This is the hub of a vehicle's drive wheel: it carries the wheel on its bearings and takes the drive from a pinion inside. Positions are from the wheel's middle, positive toward the motor.

- Two ball bearings, 140 mm outside, 16 mm wide, from -34 to -18 and from -3 to 13.
- Two lip seals, 140 mm outside, 8 mm wide, from -43 to -35 and from 14 to 22.
- Pinion: 14 teeth, module 1.5, profile shift 0.3, from -17.5 to -3.5, with its axis 43.5 mm from the hub's.
- A fixed core of 103 mm diameter stands inside the teeth.
- Wheel rim: bore 168 mm from -32.5 to 8 and 166 mm from 10 to 22. It slides on from the motor side, is held by eight M6 x 20 screws on a 155 mm circle through a 4 mm flange, and gets changed when worn: two more M6 screws in the flange, each midway between two of the eight, push it off against the hub's end face.
- Load: 6,870 N at the middle; 161 N m when the brake closes.
- 400 a year.

Gear and hub in one piece keep the teeth true to the bearings. 42CrMo4 takes the tooth load; I buy it quenched and tempered, at 280 HB, turn it, cut the teeth, and grind the seats. It is not hardened after that, which would warp the ring with its teeth already finished.

The pinion's 43.5 mm centres give 72 teeth. They are 13 mm wide and sit between the two bearings, whose outer rings rest on the shoulders beside them. The tips are at 106.2 mm, clear of the core. Bearings and seals share one 139.97 mm bore at each end, so each side is ground in one pass.

Outside there are two lands, 168.06 and 166.06 mm, each 0.06 mm tight in the rim. Because they differ, the rim slides on freely until its last 12 mm, and then both grip at once. The wheel load goes through this fit.

The M6 threads are 18 mm deep. The rim's screws catch about 4 mm of thread before the lands meet, so they can draw the rim home.

CAD program (CadQuery, mm):

```python
"""Ring gear."""

import math
import cadquery as cq


def at_angle(radius, angle):
    return (radius * math.cos(math.radians(angle)), radius * math.sin(math.radians(angle)))


def polar(diameter, count):
    return [at_angle(diameter / 2, k * 360 / count) for k in range(count)]


RIM_GRIP = 0.06  # on the hub's lands under the rim: 3.5 MPa, of which the wheel's load takes 2.2 off
HUB_GRIP = 0.03
PITCH = {2.5: 0.45, 3: 0.5, 4: 0.7, 5: 0.8, 6: 1, 8: 1.25}  # ISO 261 coarse
TAP_DRILL = {2.5: 2.05, 3: 2.5, 4: 3.3, 5: 4.2, 6: 5, 8: 6.8}
RUN_OUT = 3  # pitches of drilled hole under a blind thread
B61822 = (110, 140, 16)
WHEEL_W = 65
SECOND_MODULE = 1.5
HUB_TEETH = 72
SHIFT, HUB_BACKLASH = 0.3, 0.05  # the pinion's teeth are shifted out, and the hub's by as much, so the centres stay
HUB_TIP_D, HUB_ROOT_D = 106.2, SECOND_MODULE * (HUB_TEETH + 2.5 + 2 * SHIFT)
FAR_BEARING_Z, NEAR_BEARING_Z = -34, -3
HUB_SEAT_D = B61822[1] - HUB_GRIP
CORE_FROM = FAR_BEARING_Z + B61822[2]
HUB_D, HUB_FROM, HUB_TO, HUB_SHOULDER_D, HUB_TEETH_Z = 166, -43, 22, 132, (-17, -4)
HUB_STEP_D, LAND_W = 168, 12  # the rim is tight on two lands of different size, so that its screws draw it on and two more push it off
HUB_LANDS, HUB_STEP_Z = (HUB_STEP_D + RIM_GRIP, HUB_D + RIM_GRIP), LAND_W - WHEEL_W / 2
RING_GEAR = [(HUB_SEAT_D, HUB_FROM, 0.8), (HUB_LANDS[0], HUB_FROM, 0.5), (HUB_LANDS[0], HUB_STEP_Z, 0.4), (HUB_LANDS[1], HUB_STEP_Z),
             (HUB_LANDS[1], HUB_TO, 1), (HUB_SEAT_D, HUB_TO, 0.8),
             (HUB_SEAT_D, NEAR_BEARING_Z), (HUB_SHOULDER_D, NEAR_BEARING_Z), (HUB_SHOULDER_D, HUB_TEETH_Z[1]), (HUB_TIP_D, HUB_TEETH_Z[1], 0.4),
             (HUB_TIP_D, HUB_TEETH_Z[0], 0.4), (HUB_SHOULDER_D, HUB_TEETH_Z[0]), (HUB_SHOULDER_D, CORE_FROM), (HUB_SEAT_D, CORE_FROM)]
RIM_PCD, RIM_SCREW = 155, 6
RIM_THREAD = 18
RIM_HOLES = polar(RIM_PCD, 8)


def broken(corners):
    """The outline (radius, z) of a turned piece, with its chamfers."""
    points, out = [cq.Vector(c[0] / 2, c[1], 0) for c in corners], []
    for k, corner in enumerate(corners):
        here, near = points[k], (points[k - 1], points[(k + 1) % len(points)])
        out += [here + (p - here).normalized() * corner[2] for p in near] if len(corner) > 2 else [here]
    return [(p.x, p.y) for p in out]


def flank(module, teeth, shift, thinning, low_d, high_d):
    """Radius and angle from the tooth's middle along a 20 degree involute flank."""
    pressure = math.radians(20)
    base = module * teeth / 2 * math.cos(pressure)
    half = (math.pi / 2 + 2 * shift * math.tan(pressure) - thinning / module) / teeth + math.tan(pressure) - pressure
    first, last = (math.sqrt(max((d / 2 / base) ** 2 - 1, 0)) for d in (low_d, high_d))
    rolls = [first + (last - first) * k / 5 for k in range(6)]
    return [(base * math.hypot(1, roll), math.degrees(half - roll + math.atan(roll))) for roll in rolls]


def toothed(module, teeth, z, shift, thinning, root_d, tip_d):
    """The outline of a gear with a tooth on +x. Cut out of the hub, its tips make the roots of the hub's teeth, whose own tips are left by the turned bore."""
    side = flank(module, teeth, shift, thinning, root_d, tip_d)
    step, foot = 360 / teeth, side[0][1]
    outline = cq.Workplane("XY", origin=(0, 0, z)).moveTo(*at_angle(side[0][0], -foot))
    for k in range(teeth):
        rising, falling = ([at_angle(r, k * step + way * a) for r, a in side] for way in (-1, 1))
        outline = (
            outline.spline(rising[1:], includeCurrent=True)
            .lineTo(*falling[-1])
            .spline(falling[-2::-1], includeCurrent=True)
            .threePointArc(at_angle(root_d / 2, (k + 0.5) * step), at_angle(root_d / 2, (k + 1) * step - foot))
        )
    return outline.close()


def drilled(points, z, diameter, depth):
    return cq.Workplane("XY", origin=(0, 0, z)).pushPoints(points).circle(diameter / 2).extrude(-depth)


def tapped(body, points, z, size, depth):
    body = body.cut(drilled(points, z, size, depth))
    return body.cut(drilled(points, z, TAP_DRILL[size], depth + RUN_OUT * PITCH[size]))


def hub_teeth(z):
    """The room inside the ring gear's teeth, with a gap on +x."""
    return toothed(SECOND_MODULE, HUB_TEETH, z, SHIFT, -HUB_BACKLASH, HUB_TIP_D - 0.2, HUB_ROOT_D)


gear = cq.Workplane("XZ").polyline(broken(RING_GEAR)).close().revolve(360, (0, 0, 0), (0, 1, 0))
gear = gear.cut(hub_teeth(HUB_TEETH_Z[0]).extrude(HUB_TEETH_Z[1] - HUB_TEETH_Z[0]))
gear = tapped(gear, RIM_HOLES, HUB_TO, RIM_SCREW, RIM_THREAD)

result = gear
```
